- Job: ties the column of a welding robot to a concrete floor.
- Datum: the column's axis and the floor.
- Column: steel tube, 108 mm outside, 5 mm wall, standing upright on the part. Its top end is closed.
- Anchors: four M12 on a 170 mm circle, at 45° to the robot's main axes.
- Room: a 250 mm circle on the floor.
- Load: 1.3 kN·m overturning in any direction during an emergency stop.
- Environment: indoor welding shop with grit and splashes. The column goes through the paint oven with this part in place.
- People handle it and walk past it.
- Needed: 4,000 a year.

The pressed edge decides the thickness. When the column tips between two anchors, the rim there bears on the floor with about 8 kN, at worst 51 mm outside the tube. Spread over a strip 102 mm wide, 12 mm of S235 sees 8,000 × 51 / (102 × 12² / 6) = 167 MPa, under its 235.

The plate is a 210 mm disc, which leaves 13 mm of steel outside the 14 mm anchor holes and stays inside the floor circle. Disc and holes are laser-cut from sheet in one go. S235 welds to the tube without preheating.

A 40 mm hole in the middle opens the tube, which would otherwise trap air in the paint oven. All edges of rim and holes are broken by 0.5 mm, above and below, because hands meet them and paint pulls thin on a sharp edge. Breaking only the upper edges of rim and anchor holes would not do: fingers go under the rim and into the middle hole when the plate is lifted.

CAD program (OpenSCAD, mm):

```openscad
// Floor plate.

$fn = 256;

EDGE_BREAK = 0.5;  // on cut edges that a hand meets
FLOOR_PLATE = [105, 12];
ANCHOR_R = 85;
ANCHOR_HOLE = 14;
VENT = 40;

radius = FLOOR_PLATE[0];
thickness = FLOOR_PLATE[1];
eps = 0.01;

// Disc standing on z = 0, chamfered above and below
module disc(r, h, c) {
    rotate_extrude()
        polygon([
            [0, 0], [r - c, 0], [r, c],
            [r, h - c], [r - c, h], [0, h]
        ]);
}

// Cutter for a hole through a plate of thickness h, chamfered at both ends
module drill(diameter, h, c) {
    r = diameter / 2;
    rotate_extrude()
        polygon([
            [0, -eps], [r + c + eps, -eps], [r, c],
            [r, h - c], [r + c + eps, h + eps], [0, h + eps]
        ]);
}

// Edges broken above and below: fingers lift it by rim and middle hole
difference() {
    disc(radius, thickness, EDGE_BREAK);

    for (a = [45 : 90 : 315])
        rotate([0, 0, a])
            translate([ANCHOR_R, 0, 0])
                drill(ANCHOR_HOLE, thickness, EDGE_BREAK);

    drill(VENT, thickness, EDGE_BREAK);
}
```
